Two of these hang a drone's battery pan from its side rails, one on each side, and each carries 110 N in a hard pull-up. Measured outward from the aircraft's middle and up from the rail's mid-height, the rail's outer face is at 195 mm, 60 mm high, with M4 threads 20 mm above and below its middle; the pan's side is at 163.4 mm and its underside at -226.5 mm, with two 4.5 mm holes at 128 and 146 mm in line below the rail's threads. A folded arm passes outside at 220 mm. It is splashed with spray liquid, and 2,000 are wanted each year.

A bent strip does this with one laser cut and three bends, and at 2,000 a year it needs no tool. I use 5052-H32 sheet, 3 mm thick and 36 mm wide, since it bends cold without cracking. The inside radius equals the thickness, and the strip is anodised.

The strip lies flat on the rail and then jogs inward by 28.5 mm, just below it. It runs down 3 mm clear of the pan's side and turns under the pan as a foot. Because of the jog the foot is only about 50 mm long, and the folded arm has room outside.

The load hangs about 60 mm inboard of the strip's line on the rail. If the pan gave no help, the strip at the lower rail screw would see 110 N x 60 mm = 6.6 N m. The hole leaves 31.5 mm of width there, or 47 mm³, so that is 140 MPa, against a yield of about 190. Two 4.5 mm holes at each end take the screws.

The model, in CadQuery:

```python
"""Battery strap. y points outward from the aircraft's middle; the rail's mid-height lies at z = 452."""

import cadquery as cq

FRAME_Z = 452  # middle of the frame's tubes
BOX_H = 60
FRAME_TOP = FRAME_Z + BOX_H / 2
RAIL_Y = 195
BATTERY_Z = (232, 468)
STRAP_W = 36
STRAP_T = 3
STRAP_Y = 166.5
STRAP_JOG = (412, 388)
STRAP_FOOT = 118
STRAP_SCREW_Z, PAN_SCREW_Y = 20, (128, 146)
PAN_T = 2.5
PAN_RIB = 4
PAN_Z = BATTERY_Z[0] - PAN_T - PAN_RIB

STRAP_LINE = [
    (RAIL_Y + STRAP_T / 2, FRAME_TOP - 2),
    (RAIL_Y + STRAP_T / 2, STRAP_JOG[0]),
    (STRAP_Y + STRAP_T / 2, STRAP_JOG[1]),
    (STRAP_Y + STRAP_T / 2, PAN_Z - STRAP_T / 2),
    (STRAP_FOOT, PAN_Z - STRAP_T / 2),
]

path = cq.Wire.makePolygon([cq.Vector(0, y, z) for y, z in STRAP_LINE]).fillet(1.5 * STRAP_T)

strap = (
    cq.Workplane("XY", origin=(0, *STRAP_LINE[0]))
    .rect(STRAP_W, STRAP_T)
    .sweep(path)
    .copyWorkplane(cq.Workplane("XZ", origin=(0, RAIL_Y + STRAP_T, FRAME_Z)))
    .pushPoints([(0, STRAP_SCREW_Z), (0, -STRAP_SCREW_Z)])
    .circle(4.5 / 2)
    .cutBlind(STRAP_T)
    .copyWorkplane(cq.Workplane("XY", origin=(0, 0, PAN_Z)))
    .pushPoints([(0, y) for y in PAN_SCREW_Y])
    .circle(4.5 / 2)
    .cutBlind(-STRAP_T)
)

result = strap
```
